- Half of a clamp that holds a drone's bent landing-gear tube under the belly. Two equal halves close round the tube.
- Datum: the tube's axis, which runs across the fuselage.
- Tube: 25 mm in diameter.
- Two M5 × 40 screws, 21 mm to each side of the axis, pass up through both halves into a plate inside the fuselage.
- The upper half bears on 10 mm steel rings round these screws. The rings' faces are 15.5 mm above the axis.
- A payload hangs between the front and rear gear; keep within 30 mm of the axis fore and aft.
- Load: 590 N upward at each clamp in a level 3 g landing.
- Wet grass, grit.
- 480 a year.

Since both halves are alike, one milled part in 6061-T6 serves above and below the tube. It is painted against wet and grit.

The ring faces fix the height: the half runs from 0.1 to 15.5 mm off the axis. The 0.1 mm it stops short leaves a 0.2 mm gap between the halves, so the screws grip the tube before the halves can touch. The screw spacing leaves nearly 6 mm of metal between tube and screw hole, and a length of 56 mm leaves 4 mm outside the holes.

The thinnest place is the crown, 3 mm over the tube. Supported at the screws, it bends with about 4.6 N m. At 16 mm width that is 190 MPa, against a yield near 275. The margin covers level landings only; a hard touchdown on one side would load the near clamp far more.

That sum leaves out the screws' own pull, which bends the same crown as long as the halves stand apart. About 420 N in each screw brings it to yield, and a tightened M5 pulls several thousand, so with a gap of 1 mm the crown would bend for good before the halves met. That is why the gap is only 0.2 mm. Each half springs only 0.1 mm at the screws, about half of what it can bear, before the halves meet and take the rest of the pull. With a level landing on top, the crown sees about 220 MPa.

CAD program (CadQuery, mm):

```python
"""Gear clamp. Half of a clamp; the origin is the hoop's axis."""

import cadquery as cq

CLEAR = {3: 3.4, 4: 4.5, 5: 5.5, 6: 6.6, 8: 9}  # clearance holes, by thread
HOOP_TUBE = (25, 1.5)
GEAR_CLAMP = (56, 16, 15.4)
GEAR_BOLT = 21

length, width, height = GEAR_CLAMP
hoop = cq.Workplane("XZ").circle(HOOP_TUBE[0] / 2).extrude(width, both=True)
clamp = (
    cq.Workplane("XY", origin=(0, 0, 0.1))  # the halves meet before the screws can bend the crown for good
    .box(length, width, height, centered=(True, True, False))
    .cut(hoop)
    .faces(">Z")
    .workplane(origin=(0, 0, 0))
    .pushPoints([(-GEAR_BOLT, 0), (GEAR_BOLT, 0)])
    .hole(CLEAR[5])
)

result = clamp
```
